Crews change a drone's camera by turning a ring by hand, in gloves and in rain. Design that ring. The camera weighs up to 0.93 kg, which becomes 27 N in a hard landing.

Heights run upward from the joint face between camera and socket; angles start from aft and run anticlockwise, seen from above. The camera's head is 44 mm across. Its three lugs, 40° wide at 0, 110 and 250°, reach 24 mm radius, with undersides at -3 mm. You hold these when locked and free them after a turn of 45°.

The fixed socket is 48 mm across, with its top at +3 mm and slots at the lug positions. You hang on that top. Stops 1.5 mm high stand on it at 22-30°, 132-140° and 272-280°.

A 6 mm wide bolt at the front locks you. Its nose is at 25.7 mm radius, from +4.8 mm up, and draws back 2 mm. The button that works it leaves 28.2 mm radius free when pressed, and bridges you at +7.3 mm. One per aircraft, 20,000 a year.

Two sets of inward ledges do the work: runners above, which hang the ring on the socket, and lips below, which carry the lugs. I die-cast it in A380. The die halves pass each other on 5° slopes and so form both sets without slides.

The bore is 48.3 mm, 0.15 mm a side over the socket, and the ring is 12 mm high. The lips are 38° wide, so they drop through the socket's slots at assembly. Their tops lie at -3 mm. One end is ramped down by about 0.7 mm, so a head that is not fully up is drawn home as the ring turns. The lips are unevenly spaced, so of 27 N on the axis the one at 0° takes 6.9 N and the other two 10.1 N each.

The runners are 1.5 mm thick and fill the arcs between the stops, less 45° of travel.

At the front a pocket 6.3 mm wide receives the bolt. Drawn back, the bolt's nose is at 23.7 mm, inside the 24.15 mm bore, and the ring is free. Eighteen ribs give gloves a grip; they reach 27.9 mm, just clear of the pressed button.

CAD program (build123d, mm):

```python
"""Payload ring. The joint face between camera and socket is at z = 217; x points aft."""

import math
from functools import cache
from build123d import *

DRAFT, CAST_DRAFT = 1.0, 1.5
CAST_SHUT_DRAFT = 5
WALL = 2.0
PLATE_Z = 227
RING_D = 54
RING_TOP = 224
HEAD_D = 44
HEAD_LUGS, HEAD_LUG_ARC, HEAD_LUG_R, LEDGE_Z, RING_TURN = (0, 110, 250), 40, 24, 214, 45
SOCKET_TOP = 220
RUNNER_T = 1.5
PEG_ARC = (22, 30)
BOLT_X = (18, 25.7)
BOLT_W = 6
CUT, KEEP = Mode.SUBTRACT, Mode.INTERSECT
CENTRE = [(0, 0)]
ALONG_X = Plane.YZ


def span(x0, x1, y0, y1):
    return [(x0, y0), (x1, y0), (x1, y1), (x0, y1)]


def bar(a, b, width):
    a, b = Vector(a), Vector(b)
    side = (b - a).normalized().cross(Vector(0, 0, width / 2))
    return [(p.X, p.Y) for p in (a + side, b + side, b - side, a - side)]


def polar(r, count, start=0):
    return [(r * math.cos(a), r * math.sin(a)) for a in (math.radians(start + 360 * k / count) for k in range(count))]


def outline(points, r=0, inset=0):
    """The face inside the points, set in by inset, its corners rounded to r."""
    points = [Vector(p) for p in points]
    if sum(a.cross(b).Z for a, b in zip(points, points[1:] + points[:1])) < 0:
        points.reverse()
    corners = []
    for before, p, after in zip(points[-1:] + points, points, points[1:] + points[:1]):
        u, v = (p - before).normalized(), (after - p).normalized()
        turn = math.atan2(u.cross(v).Z, u.dot(v))
        p += Vector(0, 0, 1).cross(u + v) * (inset / (1 + u.dot(v)))
        radius = max(r - inset * math.copysign(1, turn), 0.4) if r else 0
        reach = radius * math.tan(abs(turn) / 2)
        corners.append((p - u * reach, p + (v - u).normalized() * radius * (1 / math.cos(turn / 2) - 1), p + v * reach))
    edges = []
    for corner, following in zip(corners, corners[1:] + corners[:1]):
        edges += [Edge.make_three_point_arc(*corner)] if r else []
        edges.append(Edge.make_line(corner[2], following[0]))
    return Face(Wire(edges))


def lean(height, draft):
    return abs(height) * math.tan(math.radians(draft))


def tiers(points, levels, r=0, at=Plane.XY, mode=Mode.ADD):
    """Loft of one outline through levels of (height, inset)."""
    return loft([at.offset(z) * outline(points, r, inset) for z, inset in levels], ruled=True, mode=mode)


def pad(points, z0, z1, r=0, draft=DRAFT, at=Plane.XY, mode=Mode.ADD):
    """Drafted extrusion, full size at z0."""
    return tiers(points, [(z0, 0), (z1, lean(z1 - z0, draft))], r, at, mode)


def slab(points, z0, z1, r=0, at=Plane.XY, mode=Mode.ADD):
    """Straight extrusion."""
    return extrude(at.offset(z0) * outline(points, r), z1 - z0, dir=at.z_dir, mode=mode)


def turned(profile, spots=CENTRE, at=Plane.XY, mode=Mode.ADD):
    """A profile of (radius, height) revolved at each spot."""
    solid = Solid.revolve(Plane.XZ * Face(Wire.make_polygon(profile)), 360, Axis.Z)
    add([at.location * Pos(x, y) * solid for x, y in spots], mode=mode)


def posts(d, z0, z1, spots=CENTRE, draft=DRAFT, at=Plane.XY, mode=Mode.ADD):
    """Drafted round bosses, d across at z0."""
    turned([(0, z0), (d / 2, z0), (d / 2 - lean(z1 - z0, draft), z1), (0, z1)], spots, at, mode)


def gate_land(edge, out, width, z0, z1):  # a flat on a round rim, where the gate is cut off
    slab(bar(Vector(edge) + Vector(out) * 0.05, Vector(edge) - Vector(out), width), z0, z1)


def spoke(r, angle):
    return polar(r, 1, angle)[0]


def gore(r, start, angle):
    """The triangle between two spokes."""
    return [(0, 0), spoke(r, start), spoke(r, start + angle)]


BOLT_PLANE = Plane.XY.rotated((0, 0, 180))  # x toward the release button
RING_BORE, LIP_ARC, LIP_Z = 2 * HEAD_LUG_R + 0.3, HEAD_LUG_ARC - 2, LEDGE_Z - WALL / 2


@cache
def make_payload_ring():
    """Three runners hang it on the socket; the lips lie under the gaps between them."""
    r, bore, inner, foot = RING_D / 2, RING_BORE / 2, HEAD_D / 2 + 0.25, LEDGE_Z - WALL
    runner_top, runner_flare, lip_flare = SOCKET_TOP + RUNNER_T, lean(RUNNER_T, 2 * CAST_DRAFT), lean(WALL / 2, 2 * CAST_DRAFT)
    runner = [(inner, SOCKET_TOP), (r - 1, SOCKET_TOP), (r - 1, runner_top), (inner + runner_flare, runner_top)]
    lip = [(inner, LIP_Z), (inner + lip_flare, foot), (r - 1, foot), (r - 1, LEDGE_Z), (inner + lip_flare, LEDGE_Z)]
    with BuildPart() as ring:
        turned([(bore + 0.15, foot), (r - 0.3, foot), (r, RING_TOP), (bore + 0.08, RING_TOP), (bore, SOCKET_TOP)])
        posts(2.6, RING_TOP, foot + 1, polar(r - 0.4, 18, 10))  # grip ribs
        for angle, following in zip(HEAD_LUGS, [*HEAD_LUGS[1:], 360]):
            revolve(Plane.XZ.rotated((0, 0, angle + PEG_ARC[1])) * outline(runner), Axis.Z, following + PEG_ARC[0] - RING_TURN - angle - PEG_ARC[1])
            revolve(Plane.XZ.rotated((0, 0, angle - LIP_ARC / 2)) * outline(lip), Axis.Z, LIP_ARC)
            with BuildPart(mode=CUT):  # the die's way to the lip, and the ramp that draws the lug up
                revolve(Plane.XZ.rotated((0, 0, angle - LIP_ARC)) * outline([(inner - 1, foot), (bore + 0.2, foot), (bore + 0.4, RING_TOP), (inner - 1, RING_TOP)]), Axis.Z, 2 * LIP_ARC)
                pad(gore(RING_D, angle - LIP_ARC / 2, LIP_ARC), LIP_Z, RING_TOP, draft=-CAST_SHUT_DRAFT, mode=KEEP)
                slab([(-9, LEDGE_Z - 0.9), (-3, LEDGE_Z), (9, LEDGE_Z), (9, PLATE_Z), (-9, PLATE_Z)], 0, r, at=ALONG_X.rotated((0, 0, angle)), mode=KEEP)
        pad(span(inner, BOLT_X[1], -BOLT_W / 2 - 0.15, BOLT_W / 2 + 0.15), SOCKET_TOP + RUNNER_T, RING_TOP, draft=-DRAFT, at=BOLT_PLANE, mode=CUT)
        gate_land((r + 0.5, 0), (1, 0), 4, RING_TOP, RING_TOP - 1.6)
    return ring.part


result = make_payload_ring()
```
